In a robot's elbow, a brake disc with friction facings rides on the motor shaft and slips when it is caught at speed. This part is the lower face on which it slips, and turns with the shaft at up to 3,030 rpm.

From the rear bearing's end face, z = 0:
- the shaft is Ø30;
- the bearing's turning inner ring is Ø33.8 outside, and everything beyond it stands still;
- a still spring lies outside Ø38.4, up to z = 1, and above it a still housing bore of Ø38 reaches z = 3.5;
- the facing, Ø37 outside and Ø30.4 inside, rests at z = 4.5.

A spring presses the stack together with 175 N, at a friction of 0.3. The friction must stay constant for years, so no oil may come near, though moisture can condense. 2,000 a year.

Without oil, plain steel would rust, and rust changes the friction. So I turn the ring from 304 and fit it dry.

Its foot is Ø33.5 and 1 mm high, so it stands only on the bearing's turning ring. Above the foot it widens to Ø37, which supports the facing out to Ø36.4, where a 0.3 mm chamfer begins, and still runs 0.5 mm clear of the housing bore. The top lies at 4.5 mm.

The facing drags it with 0.3 × 175 N × 16.9 mm = 0.9 N·m. A key would cost a slot in a ring only 3.5 mm thick. I bond it to the shaft instead, with a 30.1 mm bore for the glue. Over about 400 mm² the glue sees 59 N, or 0.15 MPa.

The model, in build123d:

```python
"""Medium brake spacer."""

from math import cos, radians, sin, tan
from types import SimpleNamespace
from build123d import *

JOINT_SIZES = dict(  # large, medium, small
    name=("Large", "Medium", "Small"),
    d=(151, 117, 90),
    port_z=(89.3, 65.2, 61.5),
    port_x=(86.7, 70.5, 54.2),
    blend=(9, 9, 7),
    rim_z=(142, 104, 91),  # the slanted rim, on the axis
    cap_z=(178, 129.5, 115),
    cap_tilt=(4, 5, 2.5),
    cap_round=(11, 9, 7),
    cap_wall=(2.5, 2.5, 2),
    cap_circle=(130, 98, 74),
    standoffs=({30: 12, 90: 30, 150: 50}, {45: 10, 135: 30}, {60: 12, 180: 30}),  # angle to each side of the port: length
    rim_t=(4, 3, 2.5),  # the output flange's bright edge
    gap=(7, 5.5, 4.5),  # spanner gap, under the black ring
    wall=(4, 3.7, 3.2),
    port_bore=(118, 92, 70),
    port_t=(12, 9, 7),
    bolt=(6, 4, 3),  # flange screws
    bolt_length=(16, 12, 10),
    bolt_circle=(133, 103, 78),
    bolt_spread=((30, 60, 90, 120, 150), (30, 60, 90, 120, 150), (30, 70, 110, 150)),
    keyhole=(12.2, 8.6, 6.8),
    twist=(10, 9, 10),  # from the keyhole's eye to its end
    pilot_h=(6.5, 5, 4),
    dog=((4, 3), (2.5, 2), (2, 1.5)),  # the alignment screw's point, ISO 4028: diameter, length
    web=(7, 7, 6.5),  # of the output flange
    collar=(118, 92, 66),  # the seal's track
    seal_w=(5, 4, 3),
    nose_seal=((35, 42), (25, 32), (22, 28)),  # on the motor shaft's nose: bore, outside
    gear=(32, 25, 17),  # strain wave size: the pitch circle in tenths of an inch
    gear_d=(142, 110, 80),
    gear_l=(42, 34, 26.5),
    gear_circle=(132, 102, 74),
    gear_screw=(5, 4, 3),
    gear_screw_length=(45, 35, 30),
    ring_d=(110, 85, 60),  # rigid ring gear
    ring_w=(14, 10, 6.5),
    ring_circle=(100, 77, 54),
    ring_screws=(12, 12, 8),
    ring_screw_length=(30, 25, 20),
    race=(116, 89.5, 64),  # pitch circle of the crossed rollers
    roller=(6.5, 5, 3.5),
    brim=(3.6, 3.3, 3),
    cam_l=(20, 15, 11),  # hub of the wave generator
    adapter_t=(5, 4, 4),
    shelf_t=(10, 9, 8),  # takes the gear screws
    motor_d=(100, 85, 60),
    stack=(33, 18, 10),
    winding=(6, 6, 4.5),
    stator_bore=(75, 63, 43),
    rotor_bore=(50, 40, 30),
    lead_hole=(10, 8, 8),
    journal=(40, 30, 25),
    groove=(37.5, 28.6, 23.9),  # DIN 471
    clip_t=(1.75, 1.5, 1.2),  # DIN 471
    clutch=(290, 175, 70),  # newtons on two dry facings of friction 0.3: the brake slips at 385, 180 and 60 N m on the joint, before the gear's losses
    preload=(280, 180, 100),  # newtons, more than the wave generator's thrust at peak torque
    shaft_bore=(30, 21, 19),
    axle_d=(26, 18, 16),
    axle_bore=(21, 14, 12.5),
    axle_bearing=((25, 32), (17, 23), (15, 21)),  # 6705, 6703 and 6702
    magnet_d=(56, 34, 29),  # the output's nonius ring, of 64, 32 and 32 pole pairs
    magnet_track=(24.3, 13.5, 11.2),  # radius midway between its two tracks
    disc_d=(67, 45, 40),  # the motor's code disc
    catch_r=(41, 31, 27),
    spokes=(4, 3, 4),  # of the brake star
    anchor_back=(53, 43, 43),  # how far out the brake's anchor reaches; the small one joins the wall
    post_circle=(96, 76, 67),
    board_d=(118, 102, 77),
    notch=((48, 50), (40, 40), (29, 33)),  # the wires' way past the board: from x, width
    tab_x=(57, 46.5, 34.5),  # where the port's wires are tied to the board's tab
    board_tie=((-30.5, 21, 72), (-22, 21, 50), (-18, 16.5, 68)),  # the mount to which the axle's wires are tied: x, y, and its way
    window=((15, 17), (15, 17), (10, 12)),  # in the cooling plate, for a socket's legs
    sockets=(  # on the board: x, y, and the way that each faces
        {"port power": (32, 16, 0), "motor": (34, -12, 0), "axle power": (-33, -12, 90), "port bus": (24, 27, 0), "axle bus": (-46, -12, 90), "brake": (-20, 46, 0)},
        {"port power": (23, 12, 0), "motor": (23, -12, 0), "axle power": (-28, -11, 90), "port bus": (16, 25, 0), "axle bus": (-40, -10, 90), "brake": (-17, 39, 0)},
        {"port power": (17, 10.5, 0), "motor": (18, -10.5, 0), "axle power": (-21, -11, 90), "port bus": (13.5, 21, 0), "axle bus": (-30.5, -11, 90), "brake": (-15, 29.5, 0)},
    ),
)
CAP_CROWN = 6  # the crown's radius, in housing diameters
WELL_DEPTH = 4.5
WELL_FLOOR = 2.5
BAND_T, SLIDE_T = 1.2, 0.8  # the black flat ring, and the slide ring under it
POST_ANGLE = 40
GEAR_SCREWS = 12
BEARING_W, BEARING_RING = 7, 6  # thin section bearings: width, radial height
NOSE_SEAL_W = 4
SHOULDER = 1.5
OVERHANG = 2
SPRING_H = 1
CLUTCH_H = 2
FACING_T = 0.5
CLUTCH_WASHER_T = 1
SPACER_H, STAR_T = 5, 2
CATCH_CLEAR = 0.8
SOLENOID_NOSE = 7
COOLER_T = 3
SEAT_COLLAR_T = 0.4
READER_H = 0.9
MAGNET_GAP = 0.4
LEAD_IN = 0.5
SLIP = 0.05


def polar(r, angle):
    return r * cos(radians(angle)), r * sin(radians(angle))


def circle_of(d, count, start=0):
    return [polar(d / 2, start + k * 360 / count) for k in range(count)]


def crown_z(s, x, y):
    return s.cap_z + x * tan(radians(s.cap_tilt)) - (x**2 + y**2) / (2 * CAP_CROWN * s.d)


def joint_size(column, shorter=0):
    """One column of JOINT_SIZES, and the stack that follows from it."""
    s = SimpleNamespace(**{key: row[column] for key, row in JOINT_SIZES.items()}, passive=bool(shorter))
    s.port_z, s.rim_z, s.cap_z = s.port_z - shorter, s.rim_z - shorter, s.cap_z - shorter
    s.mouth = 0 if s.passive else s.rim_t + s.gap
    s.band_d = s.d - 2 * BAND_T
    s.slide_d = s.band_d - 2 * SLIDE_T
    s.pitch_d = s.gear * 2.54
    s.race_z = s.web + s.ring_w + 1
    s.gear_top = s.web + s.gear_l
    s.seat = s.gear_top + s.adapter_t
    s.shelf = s.seat + s.shelf_t
    s.bearing_d = s.journal + 2 * BEARING_RING
    s.front_z = s.gear_top + SHOULDER
    s.rotor_z = s.front_z + BEARING_W + SHOULDER
    s.stack_z = s.rotor_z + OVERHANG
    s.stack_top = s.stack_z + s.stack
    s.lead_x, s.lead_y, s.lead_z = s.bearing_d / 2 + 3, s.sockets["motor"][1], s.stack_top + s.winding + 2
    s.rear_z = s.stack_top + OVERHANG + 2 * SHOULDER
    s.spacer_z = s.rear_z + BEARING_W
    s.back = s.spacer_z + SPRING_H + 2.5
    s.star_z = s.spacer_z + SPACER_H
    s.clutch_d = s.journal + 7
    s.washer_z = s.star_z + STAR_T + FACING_T
    s.clip_z = s.washer_z + CLUTCH_WASHER_T + CLUTCH_H
    s.disc_z = s.clip_z + 3
    s.shaft_top = s.disc_z + 3
    s.catch_z = s.star_z + STAR_T + CATCH_CLEAR + SOLENOID_NOSE
    s.post_z = s.shaft_top + 0.6
    s.board_z = s.post_z + COOLER_T + SEAT_COLLAR_T
    s.axle_top = s.board_z - READER_H - MAGNET_GAP
    s.nose_seal_z = s.web - 1 - NOSE_SEAL_W
    s.seal_z, s.seal_d = s.mouth + 0.5, s.gear_d + 2 * LEAD_IN
    s.wire_hole = s.axle_bore + 1
    s.tab = Vector(s.tab_x, s.sockets["port power"][1])
    s.bolt_angles = [side * a for side in (1, -1) for a in s.bolt_spread]
    s.bolts = [polar(s.bolt_circle / 2, a) for a in s.bolt_angles]
    s.gear_bolts = circle_of(s.gear_circle, GEAR_SCREWS, 15)
    s.ring_bolts = circle_of(s.ring_circle, s.ring_screws, 180 / s.ring_screws)
    s.posts = [polar(s.post_circle / 2, a) for a in (POST_ANGLE, 180 - POST_ANGLE, 180 + POST_ANGLE, -POST_ANGLE)]
    s.catch = (0, s.catch_r)
    s.wells = []
    for angle, length in {side * a % 360: n for a, n in s.standoffs.items() for side in (1, -1)}.items():
        x, y = polar(s.cap_circle / 2, angle)
        floor = round(crown_z(s, x, y) - WELL_DEPTH, 1)
        s.wells.append(SimpleNamespace(angle=angle, x=x, y=y, floor=floor, length=length, boss=floor - WELL_FLOOR - length))
    return s


LARGE, MEDIUM, SMALL = map(joint_size, range(3))


def half_section(*corners):
    """Half the section of a round piece. A corner is (diameter, z), (diameter, z, chamfer) or (diameter, z, radius, fillet)."""
    with BuildSketch(Plane.XZ) as section:
        Polygon(*[(d / 2, z) for d, z, *_ in corners], align=None)
        for d, z, size, *how in (corner for corner in corners if len(corner) > 2):
            (how[0] if how else chamfer)(section.vertices().sort_by_distance((d / 2, z, 0))[0], size)
    return section.sketch


def brake_spacer_section(s):
    """Bonded to the shaft; the brake disc's lower facing slips on it. It is stainless, and goes in dry."""
    bore, top = s.journal + 2 * SLIP, SPACER_H - FACING_T
    return half_section((bore, 0, 0.3), (s.journal + 3.5, 0), (s.journal + 3.5, 1), (s.clutch_d, 1), (s.clutch_d, top, 0.3), (bore, top))


section = brake_spacer_section(MEDIUM)

with BuildPart() as piece:
    revolve(section, Axis.Z)

result = piece.part
```
